The jaws of an underwater claw pivot ahead of a solid palm block. A pair of side members joins them; design one that serves on both sides. Distances run forward from the palm's rear face and sideways from the claw's centre line.

- Palm: M4 threads 9 mm forward, 23 mm to each side.
- Jaw pivots: 8 mm posts with M4 threads in their ends, 38 mm forward, 30 mm to each side.
- Washers up to 17 mm across turn against the inner face, round the posts.
- A loose-fitting 6 mm cross pin travels on the centre line from 31.5 to 44.5 mm forward. It must not be able to slide out sideways.
- Each pivot loads the member with up to 195 N along the claw.
- Sea water; hands and live animals touch it. Ten a year.

Four holes in one plane and a flat running face call for a plain plate. It is laser cut from 4.76 mm 6061-T6, tumbled to round its edges, and powder coated.

The outline is symmetrical, so one plate fits either side. It starts at the palm's width of 60 mm and widens toward the pivots. At least 11 mm of metal surrounds each pivot centre, so the 17 mm washers always run on a full face.

In the middle the plate reaches 58 mm forward. The cross pin's edge never passes 47.5 mm, so the plate covers its end over the whole stroke and keeps it in even if its fixing fails.

The load is small for the thickness: 195 N on an M4 screw gives 195/(4 × 4.76) = 10 MPa of bearing stress. All four holes are 4.5 mm, which leaves room to line up posts and palm before tightening.

CAD program (build123d, mm):

```python
"""Palm plate. x runs sideways from the claw's centre line, y runs forward; the palm's rear face lies at y = 70."""

from math import hypot
from build123d import *

Z = Vector(0, 0, 1)
O = Vector(0, 0, 0)
T_BAR = 4.76
PALM_Z = 70
PALM_L = 18
PALM_W = 60
PALM_SCREW_X = 23
PIVOT_X = 30
PIVOT_Z = 108
CLEAR = {2: 2.4, 3: 3.4, 4: 4.5, 5: 5.5, 6: 6.6, 8: 9}


def at(origin=O, z=Z, x=None):
    """A place: its origin, its z axis and, where it matters, its x axis."""
    return Location(Plane(Vector(origin), x_dir=x, z_dir=z))


def chamfered(points):
    """The corners of an outline; a third number chamfers that corner."""
    out = []
    for before, p, after in zip(points[-1:] + points[:-1], points, points[1:] + points[:1]):
        if len(p) == 2:
            out.append(p)
            continue
        for q in (before, after):
            share = p[2] / hypot(q[0] - p[0], q[1] - p[1])
            out.append((p[0] + (q[0] - p[0]) * share, p[1] + (q[1] - p[1]) * share))
    return out


def outline(points, plane=Plane.XY, radius=0):
    """A closed sketch through the points, with rounded corners if a radius is given."""
    points = chamfered(list(points))
    if sum(a[0] * b[1] - a[1] * b[0] for a, b in zip(points, points[1:] + points[:1])) < 0:
        points.reverse()
    with BuildSketch(plane) as sketch:
        Polygon(*points, align=None)
        if radius:
            fillet(sketch.vertices(), radius)
    return sketch.sketch


def drill(bores):
    """Cuts the holes, each with its drill point, thread, countersink and counterbore."""
    cutters = []
    for b in bores:
        side = [(b.d / 2, -b.depth), (0, -b.depth - 0.3 * b.d)]
        if b.size:
            side = [(b.size / 2, 0), (b.size / 2, -b.thread), (b.d / 2, -b.thread), *side]
        elif b.sink:
            side = [(b.sink / 2, 0), (b.d / 2, (b.d - b.sink) / 2), *side]
        elif b.counter:
            side = [(b.counter[0] / 2, 0), (b.counter[0] / 2, -b.counter[1]), (b.d / 2, -b.counter[1]), *side]
        else:
            side = [(b.d / 2, 0), *side]
        half = Face(Wire.make_polygon([(r, 0, z) for r, z in [(0, 0), *side]]))
        cutters.append(Solid.revolve(half, 360, Axis.Z).moved(at(b.at, -b.along)))
    add(cutters, mode=Mode.SUBTRACT)


def pierce(holes, mode=Mode.SUBTRACT):
    """Round holes (x, y, d) in the sketch that is being drawn."""
    for x, y, d in holes:
        with Locations((x, y)):
            Circle(d / 2, mode=mode)


def blank(points, holes=(), radius=0, seats=()):
    """A flat outline with rounded corners, its holes and the hollow seats (x, y, d) that lie on tubes."""
    with BuildSketch() as sketch:
        add(outline(points, radius=radius))
        pierce([*holes, *seats])
    return sketch.sketch


def make_plate(flat, t, bores=()):
    with BuildPart() as part:
        extrude(flat, t)
        if bores:
            drill(bores)
    return part.part


PALM_PLATE_HOLES = [(side * x, z) for side in (-1, 1) for x, z in ((PALM_SCREW_X, PALM_Z + PALM_L / 2), (PIVOT_X, PIVOT_Z))]

half = [(PALM_W / 2, PALM_Z), (PIVOT_X + 14, PIVOT_Z + 6), (PIVOT_X - 8, PIVOT_Z + 20)]

result = make_plate(blank(half + [(-x, z) for x, z in reversed(half)], [(x, z, CLEAR[4]) for x, z in PALM_PLATE_HOLES], 7), T_BAR)
```
